The pressure tube of a gas-loaded oil cylinder that balances a robot arm. Distances run from its rear end.
- Rear eye: a Ø49.9 pilot, 6 mm long, enters the tube; welded.
- Cylinder head: begins at 275 mm, with a Ø68.1 socket whose floor is at 281; the bore beyond it is 56 mm; welded.
- Piston: for 50 mm bore, with a polyurethane seal and plastic guide rings. It works between 30 and 244 mm and is put in through the head, after welding.
- Oil at 238 bar in service; a disc bursts at 300.
- The pull along the tube reaches 30 kN.
- Millions of short strokes; the outside sees coolant and dust.
- 300 a year.

I start from drawn S355 tube, 68 outside and 50 inside, because it welds well and needs only facing, a cone and honing. The length is 281 mm.

The piston's seal comes through the head's 56 mm bore and would be cut by a square edge at 50. So the mouth opens to 56 mm in a cone of 15°, 11 mm long. It starts at 270 mm, 26 mm beyond the piston's last position, so the seal never runs on it.

The cone also sets the thinnest free wall. Where the tube leaves the head its bore is 52.8 mm, which leaves 7.6 mm of wall. At 238 bar the hoop stress there is 96 MPa, and 121 MPa when the disc bursts, a third of yield. A 60 mm tube would leave 3.6 mm there and reach 236 MPa at the burst. Lengthwise, 30 kN adds only 21 MPa.

The outside is painted after welding.

The model, in build123d:

```python
"""Barrel. z runs along the tube toward the cylinder head; the rear end, from which the brief measures, lies at z = 80."""

import math
from collections import namedtuple
from build123d import *

SEAL_CONE = 15  # degrees; the lead-in over which a seal is fitted
EYE_NECK = (80, 37)
BARREL_D = 68
BORE = 50
HEAD_X = (355, 425)
HEAD_BORE = 56


def outline(points):
    """A face through (x, y) or (x, y, corner radius)."""
    with BuildSketch() as sketch:
        turn = sum(a[0] * b[1] - b[0] * a[1] for a, b in zip(points, [*points[1:], points[0]]))
        Polygon(*[p[:2] for p in (points if turn > 0 else points[::-1])], align=None)
        for x, y, radius in (p for p in points if len(p) > 2):
            fillet(sketch.vertices().sort_by_distance((x, y, 0))[0], radius)
    return sketch.sketch


def turned(points, place=Location(), mode=Mode.ADD):
    """Revolves (radius, height) about the z of a place."""
    revolve(place * Rot(90, 0, 0) * outline(points), Axis(place), mode=mode)


def stepped(steps, start=0, edge=0.5, inside=False):
    """The flank of a turned piece from (diameter, where it ends), with a chamfer on each outside corner."""
    points, way = [], -1 if inside else 1
    for k, (d, end) in enumerate(steps):
        r = d / 2
        before = k == 0 or way * (d - steps[k - 1][0]) > 3 * edge
        after = k == len(steps) - 1 or way * (d - steps[k + 1][0]) > 3 * edge
        points += [(r - way * edge, start), (r, start + edge)] if before and r else [(r, start)]
        points += [(r, end - edge), (r - way * edge, end)] if after and r else [(r, end)]
        start = end
    return points


Section = namedtuple("Section", "outside inside")


def cone_length(rise):
    return round(rise / math.tan(math.radians(SEAL_CONE)), 1)


def revolved(profile):
    turned(profile.outside + profile.inside[::-1])


BARREL_X, BARREL_MOUTH = (EYE_NECK[0], HEAD_X[0] + 6), (HEAD_BORE - BORE) / 2
BARREL_SECTION = Section(  # a cone leads the piston's seal from the head's bore into the barrel's
    stepped([(BARREL_D, BARREL_X[1])], BARREL_X[0]),
    [*stepped([(BORE, BARREL_X[1])], BARREL_X[0], inside=True)[:2], (BORE / 2, BARREL_X[1] - cone_length(BARREL_MOUTH)), (HEAD_BORE / 2, BARREL_X[1])],
)
profile = BARREL_SECTION

with BuildPart() as piece:
    revolved(profile)

result = piece.part
```
